This part closes the top of a round lit sign on an indoor robot and also carries two small pointing arms, 0.5 kg each, which tilt their mounts with 0.35 N m when level. From its centre, x across and y aft, four spacers with M5 threads stand below at (±75, ±75) mm, their upper ends 6 mm under the top face, and the arm mounts sit on top with M3 screws at x ±46 and ±130, y ±42. The sign's skin, 1 mm sheet with a 1 mm band round it, has an inside diameter of 466 mm and takes 2.2 mm tapping screws 7.5 mm below the top face, at 3, 45, 135, 225, 315 and 357 degrees. Inside, a tube of 248 mm bore for the lights ends level with the spacers and has to be kept central. Cables leave at y 195 through a snap bushing for a 20 mm hole in a 6 mm panel. One a year.

Screws into the rim want thick wood, while bushing, spacers and light tube want 6 mm. I rout both from one 12 mm plywood disc. Most of it is cut down to a 6 mm web. Round the edge a rim 14 mm wide keeps its full depth, so each skin screw has at least 4.5 mm of wood above and below its axis and a pilot 9 mm deep.

A lip of 3 mm reaches out to 470 mm. It covers the cut edges of skin and band, which together are 2 mm thick. On the underside a ring of 245 mm outside diameter fits in the light tube with 1.5 mm to spare all round and centres it without a fastener.

The arms' screws pass through the web. The spacers' screws are countersunk flush with the top face. The disc is machined from both faces, the holes are drilled in a jig, and white paint throws the light back.

CAD program (OpenSCAD, mm):

```openscad
// Drum lid. Drawn upside down.

$fn = 96;

CLEAR_3 = 3.4;
CLEAR_5 = 5.5;
SINK_5 = 11.2;  // ISO 10642 countersink
DRUM_D = 470;
DISC_T = 12;
DISC_LIP = 3;
DISC_WEB = 6;
DISC_RIM = 14;
DISC_RING = 8;
DISC_EDGE = 1;
WRAP_T = 1;
DISC_D = DRUM_D - 4 * WRAP_T;
WRAP_SCREW_ANGLES = [3, 45, 135, 225, 315, 357];  // a screw on each side of the seam
WRAP_SCREW_Z = 7.5;
WRAP_PILOT = [1.5, 9];  // diameter, depth
CARRIER_D = 250;
CARRIER_T = 1;
DRUM_SPACERS = [for (x = [-75, 75], y = [-75, 75]) [x, y]];
LID_HOLE = 20;
LID_HOLE_Y = 195;
ARM_X = 88;
STAND_SQUARE = 42;
STAND_POSTS = [for (x = [-STAND_SQUARE, STAND_SQUARE], y = [-STAND_SQUARE, STAND_SQUARE]) [x, y]];
DISC_BOSS = CARRIER_D - 2 * CARRIER_T - 3;
eps = 0.1;

// A round piece, from (diameter, z) corners.
module turned(outline) {
    rotate_extrude($fn = 360)
        polygon([for (p = outline) [p[0] / 2, p[1]]]);
}

module drill(d, places, depth) {
    for (p = places)
        translate([p[0], p[1], -eps])
            cylinder(d = d, h = depth + 2 * eps);
}

// Holes with a 90 degree countersink in the z = 0 face.
module sink(d, head, places, depth) {
    drill(d, places, depth);
    for (p = places)
        translate([p[0], p[1], -eps])
            cylinder(r1 = head / 2 + eps, r2 = d / 2, h = (head - d) / 2 + eps);
}

// Floor or lid, with its outer face on z = 0: a lip, a rim for the wrap and a ring for the light carrier.
module drum_disc() {
    rim = DISC_D - 2 * DISC_RIM;
    difference() {
        turned([
            [0, 0],
            [DRUM_D - 2 * DISC_EDGE, 0],
            [DRUM_D, DISC_EDGE],
            [DRUM_D, DISC_LIP],
            [DISC_D, DISC_LIP],
            [DISC_D, DISC_T],
            [rim, DISC_T],
            [rim, DISC_WEB],
            [DISC_BOSS, DISC_WEB],
            [DISC_BOSS, DISC_T],
            [DISC_BOSS - 2 * DISC_RING, DISC_T],
            [DISC_BOSS - 2 * DISC_RING, DISC_WEB],
            [0, DISC_WEB]
        ]);
        for (a = WRAP_SCREW_ANGLES)
            rotate([0, 0, a])
                translate([DISC_D / 2 - WRAP_PILOT[1], 0, WRAP_SCREW_Z])
                    rotate([0, 90, 0])
                        cylinder(d = WRAP_PILOT[0], h = WRAP_PILOT[1] + eps);
    }
}

function stand_bolts() = [for (s = [-1, 1], p = STAND_POSTS) [s * ARM_X + p[0], p[1]]];

module lid() {
    difference() {
        drum_disc();
        sink(CLEAR_5, SINK_5, DRUM_SPACERS, DISC_T);
        drill(CLEAR_3, stand_bolts(), DISC_T);
        drill(LID_HOLE, [[0, -LID_HOLE_Y]], DISC_T);
    }
}

lid();
```
